A clutch release lever lifts the pressure plate through this small link, which takes up the lever's sideways swing. It stands in a groove of 1.875 mm radius across the lever, about 33 mm long with rounded ends. It pushes up against a flat seat of grey iron, 8.5 mm above the groove's axis. The seat is the underside of a 25 mm wide hook. From each side of the hook a slot 4.5 mm wide runs 3.5 mm inward, open above and below, and leaves 18 mm of seat between. The load is up to 5.3 kN. The link leans by up to 9° against the seat, half a million times, with little grease. Nothing else holds it, so it must not wander out sideways or along the groove. It is slid in from the side, with the lever lowered by 3.6 mm. Three go in each clutch, 150,000 a year.

Two rounded edges keep sliding under load small. The crown rolls on its seat. The foot turns in its close groove and slips there, but at a radius of 1.75 mm even a 9° turn slips it by only 0.3 mm. A flat blank of 3 mm 16MnCr5 is enough: over the 18 mm seat, 5.3 kN presses it at only 98 MPa. The edges are coined after blanking, and the piece is case-hardened for both contacts.

The two edges differ. The foot has a 1.75 mm radius to sit in the groove. The crown rocks on a flat seat of softer iron, so it gets a flatter 5 mm radius that spreads the contact.

Two ears beside the crown, 21 mm apart, stand up into the hook's slots. They hold the strut both ways, with 1.5 mm of play across the slot for leaning. They are 3.5 mm high, so they just pass under the hook with the lever lowered. The strut is 30 mm wide, which makes each ear 4.5 mm wide, one and a half thicknesses, so it blanks cleanly. All corners are rounded to 1.5 mm.

The model, in OpenSCAD:

```openscad
// Strut.

$fn = 96;

strut_t = 3;
strut_span = 8.5;
strut_w = 30;
strut_foot = 1.75;
strut_crown = 5;
ear_gap = 21;
ear_h = 3.5;
strut_corner = 1.5;

// Corners of the strut: its foot, two ears for the hook's slots, and the crown between them.
half = [
    [strut_w / 2, -strut_foot],
    [strut_w / 2, strut_span + ear_h],
    [ear_gap / 2, strut_span + ear_h],
    [ear_gap / 2, strut_span]
];
strut_outline = concat(half, [for (i = [3:-1:0]) [-half[i][0], half[i][1]]]);

module blank() {
    linear_extrude(height = strut_t, center = true)
        // Inner corners
        offset(r = -strut_corner) offset(delta = strut_corner)
        // Outer corners
        offset(r = strut_corner) offset(delta = -strut_corner)
            polygon(strut_outline);
}

// Stock outside a rounding of radius r that runs along X and peaks at y = edge
module waste(edge, way, r, length) {
    rotate([90, 0, 90])
        linear_extrude(height = length, center = true)
            difference() {
                translate([edge, 0])
                    square([2 * strut_foot, 2 * strut_t], center = true);
                translate([edge - way * r, 0])
                    circle(r = r);
            }
}

module strut() {
    difference() {
        blank();

        // Coined working edges: a round foot for the lever's groove, and a flatter crown that rocks under the hook
        waste(-strut_foot, -1, strut_foot, strut_w + 2);
        waste(strut_span, 1, strut_crown, ear_gap - strut_corner);
    }
}

strut();
```
